Background: a drone's motor pod is a plastic cup with four posts. Something has to join the motor to the posts, and both go in together through the pod's mouth.

From the motor's axis:
- Motor: flat base 50 mm across, with four M4 threads on a 32 mm circle at 0°, 90° and so on, screwed from below. The base is scalloped at 45° between them.
- Posts: radius 28.5 mm at 45°, 135° and so on, 9.5 mm across. M3 screws come up through them and reach 4 mm above their tops. No nut can be held there.
- Three motor leads of 3.6 mm pass down side by side, 27 mm from the axis at 0°.
- Pod mouth: 71 mm across.
- Load: 39 N upward and 0.9 N m of torque.
- 300 a year, in rain and cooling air.

The motor's screws and the posts lie on different circles, 45° apart, so the plate is a disc with four arms. The disc has a 22 mm radius, which covers the M4 holes yet leaves the leads and the air free between the arms. Each arm is 10 mm wide and ends 33.5 mm from the axis, 2 mm inside the pod's mouth.

No nut can be held on top, so the plate itself is tapped M3 over the posts. A thickness of 3.04 mm gives six turns of thread. The screws stand about 1 mm proud, in the scallops of the motor's base.

Thrust puts 39 / 4 = 10 N on each arm, 12.5 mm out from the motor's screws: about 8 MPa. So the thread sets the thickness, not the bending.

I cut it from 6061-T6 by laser, with a 14 mm hole in the middle and 3 mm radii where arms meet disc. The M3 holes are then drilled and tapped in a jig. Anodising keeps the wet off.

CAD program (CadQuery, mm):

```python
"""Motor plate."""

import math
import cadquery as cq

CLEAR = {2.2: 2.4, 2.5: 2.9, 3: 3.4, 4: 4.5}  # clearance holes by screw size
POST_R = 28.5
MOTOR_PLATE_T, MOTOR_PLATE_R, MOTOR_PLATE_HOLE, MOTOR_PLATE_LOBE = 3.04, 22, 14, 10
MOTOR_BOLT_R = 16

plate = cq.Workplane("XY").circle(MOTOR_PLATE_R).extrude(MOTOR_PLATE_T)
for angle in (45, 135):
    plate = plate.union(
        cq.Workplane("XY")
        .slot2D(2 * POST_R + MOTOR_PLATE_LOBE, MOTOR_PLATE_LOBE, angle)
        .extrude(MOTOR_PLATE_T)
    )

plate = (
    plate.edges("|Z")
    .filter(
        lambda e: abs(math.hypot(e.Center().x, e.Center().y) - MOTOR_PLATE_R) < 0.01
        and abs(e.Center().y) > 1
    )
    .fillet(3)
)

plate = (
    plate.faces(">Z").workplane(origin=(0, 0, 0))
    .hole(MOTOR_PLATE_HOLE)
    .faces(">Z").workplane(origin=(0, 0, 0))
    .polarArray(MOTOR_BOLT_R, 0, 360, 4)
    .hole(CLEAR[4])
    .faces(">Z").workplane(origin=(0, 0, 0))
    .polarArray(POST_R, 45, 360, 4)
    .hole(3)
)

result = plate
```
